Ten times a year we need a floor for a drone's body, to take the four M4 screws of its two landing legs, which stand 113 mm ahead of and behind the floor's middle and 28 mm either side of the centre line, each with a 10 mm round nut eye on top and a 1 mm belly skin below. The floor lies on the flat of that belly, 136 mm wide, between two upright frames 3 mm thick, whose facing sides are 237 mm apart and have slots of 16.2 by 3.2 mm at floor level, centred 20 mm either side of the centre line. A leg brings in up to 59 N when the aircraft rocks onto it, and every gram on board counts.

The load enters at four points close to the ends, so the floor needs wood there and little in between. I laser-cut it from 3 mm birch plywood, which needs no tooling for ten pieces and bonds well to skin and frames.

The sheet is 237 by 108 mm. Four tabs, 16 mm wide and 3 mm long, fill the frames' slots and end flush with their far sides. The end bars are 18.5 mm wide, so each 10 mm nut eye rests wholly on wood. The screw holes are 4.5 mm for M4.

Three windows of 60 by 92 mm take out 64% of the sheet. They leave rails of 8 mm along the sides and two cross bars of 10 mm, which keep the ends in line and give the belly skin something to bond to. Their corners have a 6 mm radius, so that no crack starts there.

CAD program (OpenSCAD, mm):

```openscad
// Floor.

$fn = 96;

PLY = 3; // thickness of the floor and of the frames
PANEL_X = 120; // from the floor's middle to the middle of a bulkhead, the upright frame at each end
TAB = 16;
WINDOW_R = 6;
BAY_X = PANEL_X - PLY / 2; // inner face of a bulkhead
FLOOR_W = 108;
FLOOR_TAB_Y = 20;
BOW_SCREW = [113, 28];
CLEAR_4 = 4.5;

module rounded_rectangle(x, y, r) {
    offset(r = r)
        square([x - 2 * r, y - 2 * r], center = true);
}

// Each strip runs the length of the floor and ends in a tab on both sides.
module tabs(x, y) {
    for (s = [1, -1])
        translate([0, s * y])
            square([2 * x + PLY, TAB], center = true);
}

// It carries the landing bows' screws.
module floor_outline() {
    difference() {
        union() {
            square([2 * BAY_X, FLOOR_W], center = true);
            tabs(PANEL_X, FLOOR_TAB_Y);
        }
        for (x = [-70, 0, 70])
            translate([x, 0])
                rounded_rectangle(60, FLOOR_W - 16, WINDOW_R);
        for (i = [1, -1], j = [1, -1])
            translate([i * BOW_SCREW[0], j * BOW_SCREW[1]])
                circle(d = CLEAR_4);
    }
}

linear_extrude(height = PLY, center = true)
    floor_outline();
```
